- Purpose: keep a rubber stop ring on the upper end of a vertical ball screw when the nut runs into it.
- The screw is 25 mm across, with a flat end and an M8 thread 18 deep in its centre.
- The ring is 38 mm across and 15 high. It grips the screw, with its top level with the screw's end.
- The nut may push the ring upward with up to 5 kN, the lift drive's peak.
- Screw, ring and this part are assembled on the bench, then go up together through a 40.2 mm bore.
- Above the screw's end at least 100 mm are free.
- Indoors, lightly oiled. 200 a year.

The ring only grips the screw by its own tension, and 5 kN would push it off the end. A flat disc, held by one M8 screw, closes the way.

It has the ring's full 38 mm, so the rubber is backed to its edge, and it still passes the 40.2 mm bore with 1.1 mm all round. The disc overhangs the screw by 6.5 mm. Against an upward push only the head of the M8 screw holds it, 13 mm across. With the ring's load centred about 9.5 mm outside the head's edge, a thickness of 5 mm sees 5000 × 9.5 / (π × 13) / (5² / 6), or about 279 MPa. Mild steel S235 yields at 235 MPa, so a disc of 5 mm would be too weak and start to dish. It is therefore 8 mm thick: that brings the stress down to 109 MPa, and an M8 screw 20 long still reaches 12 mm into the thread. The M8 screw carries 5000 / 36.6 = 137 MPa.

The disc is laser-cut, tumbled to take off the edge that would cut the rubber, and blackened. The hole is a plain 9 mm clearance hole: nothing turns against the disc, so it needs no closer centring.

The model, in build123d:

```python
"""End disc."""

import math
from collections import namedtuple
from build123d import *

STOP_RING, END_DISC_T = (38, 15), 8  # only the screw's head holds the disc: 5 thick, it would dish
Z = Vector(0, 0, 1)
CLEAR = {3: 3.4, 4: 4.5, 5: 5.5, 6: 6.6, 8: 9, 10: 11, 12: 13.5}
POINT = math.tan(math.radians(20))  # of a 140 degree drill


def chamfered(points):
    """Corners (a, b), or (a, b, size) where one is chamfered."""
    out = []
    for before, p, after in zip(points[-1:] + points[:-1], points, points[1:] + points[:1]):
        for q in (before, after) if len(p) > 2 else (None,):
            f = p[2] / math.dist(p[:2], q[:2]) if q else 0
            out.append((p[0] + f * (q[0] - p[0]), p[1] + f * (q[1] - p[1])) if q else p)
    return out


def outline(points, plane=Plane.XY):
    corners = chamfered(list(points))
    turn = sum(a[0] * b[1] - a[1] * b[0] for a, b in zip(corners, corners[1:] + corners[:1]))
    return plane * Face(Wire.make_polygon([(*p, 0) for p in (corners if turn > 0 else corners[::-1])]))


def section(profile):
    """Half section (radius, z) of a turned piece."""
    return outline(profile, Plane.XZ)


def drill(holes, over=0.0):
    """Cuts the holes in the piece that is being built. Threads are plain, at their major diameter."""
    tools = []
    for h in holes:
        r, lift = h.d / 2, 1 if h.cone else over
        mouth = ([(h.cone / 2 + lift, lift), (r, r - h.cone / 2)] if h.cone else [(h.bore / 2, lift), (h.bore / 2, -h.bore_depth), (r, -h.bore_depth)] if h.bore
                 else [(h.tap / 2, lift), (h.tap / 2, -h.thread), (r, -h.thread)] if h.tap and h.blind else [(h.tap / 2 or r, lift)])
        tool = Solid.revolve(section([(0, lift), *mouth, (mouth[-1][0], -h.depth), (0, -h.depth - POINT * r * h.blind)]), 360, Axis.Z)
        tools.append(tool.moved(Location(Plane(h.at, z_dir=-h.along))))
    add(tools, mode=Mode.SUBTRACT)


Blank = namedtuple("Blank", "sketch t bends base holes", defaults=((), (0, 0), ()))


def bend_radius(t):
    return t if t < 3 else 1.5 * t


def k_factor(t):
    return 0.38 if t < 3 else 0.43


def allowance(t, angle=90):
    return math.radians(abs(angle)) * (bend_radius(t) + k_factor(t) * t)


def folded(blank):
    t, zones, solids = blank.t, [], []
    for bend in blank.bends:
        a, b = Vector(bend.start), Vector(bend.end)
        along = (b - a).normalized()
        half, more = Z.cross(along) * allowance(t, bend.angle) / 2, along * 0.01
        zones.append(Face(Wire.make_polygon([a - more - half, b + more - half, b + more + half, a - more + half])))
    flats = blank.sketch.cut(*zones).faces() if zones else blank.sketch.faces()
    nearest = lambda p: min(flats, key=lambda f: f.distance_to(p))
    todo, left = [(nearest(Vector(blank.base)), Location())], list(blank.bends)
    while todo:
        flat, place = todo.pop()
        solids.append(Solid.extrude(flat, Z * t).moved(place))
        for bend, side in [(bend, side) for bend in left for side in (1, -1)]:
            a, b = Vector(bend.start), Vector(bend.end)
            out = Z.cross(b - a).normalized() * side
            half = out * allowance(t, bend.angle) / 2
            if bend in left and flat.distance_to((a + b) / 2 - half) < 0.01:
                left.remove(bend)
                hinge = Axis(a - half + Z * (t + bend_radius(t) if bend.angle > 0 else -bend_radius(t)), out.cross(Z) * math.copysign(1, bend.angle))
                edge = Face(Wire.make_polygon([a - half, b - half, b - half + Z * t, a - half + Z * t]))
                solids.append(Solid.revolve(edge, abs(bend.angle), hinge).moved(place))
                swing = Pos(hinge.position) * Location((0, 0, 0), hinge.direction, abs(bend.angle)) * Pos(-hinge.position - half * 2)
                todo.append((nearest((a + b) / 2 + half), place * swing))
    return solids[0].fuse(*solids[1:], tol=1e-5) if solids[1:] else solids[0]


def punch(points, d):
    """Round holes in the sketch that is being drawn."""
    with Locations(*[tuple(p)[:2] for p in points]):
        Circle(d / 2, mode=Mode.SUBTRACT)


def blank_end_disc():
    with BuildSketch() as disc:
        Circle(STOP_RING[0] / 2)
        punch([(0, 0)], CLEAR[8])
    return Blank(disc.sketch, END_DISC_T)


blank = blank_end_disc()

with BuildPart() as piece:
    add(folded(blank))
    if blank.holes:
        drill(blank.holes)

result = piece.part
```
